Design the thumb button at the end of a handbrake lever. Datum: the release rod's axis, and the ends of the two steel cheeks between which the button slides.

The cheeks are 2 mm thick with 14 mm between them. Each has an open slot, 2.1 mm wide and 16 mm deep, centred 7.5 mm below the axis. At rest the button's rim stands 6.5 mm out from the cheek ends; pressed, it should stop against them.

The rod is 4 mm, threaded M4 × 0.7, and ends 16.5 mm out from the cheeks at rest. Until the ratchet is fitted, it can be drawn 10 mm further out. A spring of 11 mm outside and 9 mm inside diameter, 18 mm long at rest, pushes the button out from a seat 26 mm behind the cheek ends, with 17 to 31 N. The soft grip around it ends 10 mm out, with a mouth of 31 × 21.4 mm.

It must not rattle, turn or unscrew. 30,000 a year, in a car's cabin.

Everything the button does can be moulded into one piece of PP, which slides well on steel.

The cap is 26 × 18 mm and 15.5 mm long, with 2 mm walls, so it clears the grip's mouth and its rim lands on the cheek ends. Behind it a cross of 1.8 mm blades, 13.5 mm wide, slides in the 14 mm between the cheeks. The blades are 14.5 mm long, so 8 mm is still guided at rest, and their ends seat the spring.

A third blade, 16.5 mm wide, reaches into both slots. It keeps the button level and stops it from turning on its thread. So the button is screwed on before the ratchet is fitted, with the rod drawn 10 mm out and the blades 2 mm clear of the cheeks.

The central boss runs 20.5 mm back and tapers to 7.6 mm, so it also centres the spring. Its mouth is a clearance bore. The M4 thread is tapped beyond that, 10 mm long, and holds 8.5 mm of the rod. The walls have draft, and the mould parts at the cap's rim.

The part in FreeCAD (millimetres):

```python
"""Button.

The origin is on the rod's axis at the cap's rim, 6.5 mm out from the cheek ends at rest; z points out to the thumb, x up.
"""

import math

import FreeCAD as App
import Part
from FreeCAD import Vector

KEY_DROP = 7.5
WIRE_D = 4
WIRE_PITCH = 0.7
BUTTON_H, BUTTON_W, BUTTON_L, BUTTON_R, BUTTON_WALL = 26, 18, 15.5, 5.5, 2
SEAM = 0.15  # a fine bead across the button's face
BLADE_W, BLADE_T, BLADE_L = 13.5, 1.8, 14.5  # a cross behind the button, which slides between the cheeks and seats the spring
KEY_W = 16.5  # a third blade runs in the cheeks' slots, and keeps the button square and level
BOSS_D, BOSS_BACK, BOSS_BORE = (7.6, 8.2), 20.5, (4.8, 4.4)  # it takes the release rod, and its end centres the spring
TAP_FROM, TAP_L, CORE_L = 1.5, 10, 12

Z = Vector(0, 0, 1)


def drafted_box(length, width, height, inset_x, inset_y):
    """A box on the XY plane whose far end is inset on each side; a negative height goes down."""
    x, y = length / 2, width / 2
    wedge = Part.makeWedge(
        -x, 0, -y, inset_y - y, inset_x - x,
        x, abs(height), y, y - inset_y, x - inset_x,
    )
    return wedge.rotated(Vector(), Vector(1, 0, 0), math.copysign(90, height))


def rounded_block(length, width, radius, height, top_radius):
    """A drafted block with rounded corners and a rounded top edge."""
    inset = height * math.tan(math.radians(0.7))
    x, y = length / 2 - radius, width / 2 - radius
    parts = [drafted_box(length, 2 * y, height, inset, 0)]
    for turn, cx, cy in [(0, x, y), (90, -x, y), (180, -x, -y), (270, x, -y)]:
        corner = Part.makeCone(radius, radius - inset, height, Vector(), Z, 90)
        parts.append(corner.rotated(Vector(), Z, turn).translated(Vector(cx, cy, 0)))
    block = drafted_box(2 * x, width, height, 0, inset).multiFuse(parts).removeSplitter()
    rim = [e for e in block.Edges if e.CenterOfMass.z > height - 0.01]
    return block.makeFillet(top_radius, rim)


def blade(x, turn, width, length, taper):
    inset = abs(length) * math.tan(math.radians(taper))
    box = drafted_box(BLADE_T, width, length, inset, inset)
    return box.rotated(Vector(), Z, turn).translated(Vector(x, 0, 0))


def button_cap():
    cap = rounded_block(BUTTON_H, BUTTON_W, BUTTON_R, BUTTON_L, 4.5)
    foot, top = BUTTON_H / 2 - SEAM, BUTTON_L + SEAM
    outline = [(-foot, 0), (foot, 0), (foot - SEAM, top), (SEAM - foot, top), (-foot, 0)]
    wire = Part.makePolygon([Vector(x, -SEAM, z) for x, z in outline])
    bead = Part.Face(wire).extrude(Vector(0, 2 * SEAM, 0))
    corners = [
        e for e in bead.Edges if e.Length < 2 * SEAM + 0.01 and e.CenterOfMass.z > top - 0.01
    ]
    return cap.fuse(bead.makeFillet(4, corners))


def moulded_button():
    deep, core = BUTTON_L - BUTTON_WALL, (WIRE_D - WIRE_PITCH) / 2
    blades = [(0, 0, BLADE_W), (0, 90, 2 * KEY_DROP), (-KEY_DROP, 0, KEY_W)]

    room = rounded_block(
        BUTTON_H - 2 * BUTTON_WALL, BUTTON_W - 2 * BUTTON_WALL, BUTTON_R - BUTTON_WALL, deep, 1.5
    )
    for x, turn, _ in blades:  # leaves the ribs from which the blades grow
        room = room.cut(blade(x, turn, BUTTON_H, deep, -0.5))
    button = button_cap().cut(room)

    for x, turn, width in blades:
        button = button.fuse(blade(x, turn, width, -BLADE_L, 0.5))

    back = Vector(0, 0, -BOSS_BACK)
    return (
        button
        .fuse(Part.makeCone(BOSS_D[0] / 2, BOSS_D[1] / 2, BOSS_BACK + deep, back))
        .cut(Part.makeCone(BOSS_BORE[0] / 2, BOSS_BORE[1] / 2, BOSS_BACK + TAP_FROM, back))
        .cut(Part.makeCone(core, core - 0.12, CORE_L, Vector(0, 0, TAP_FROM)))
    )


tap = Part.makeCylinder(WIRE_D / 2, TAP_L, Vector(0, 0, TAP_FROM))

result = moulded_button().cut(tap).removeSplitter()
Part.show(result)
```
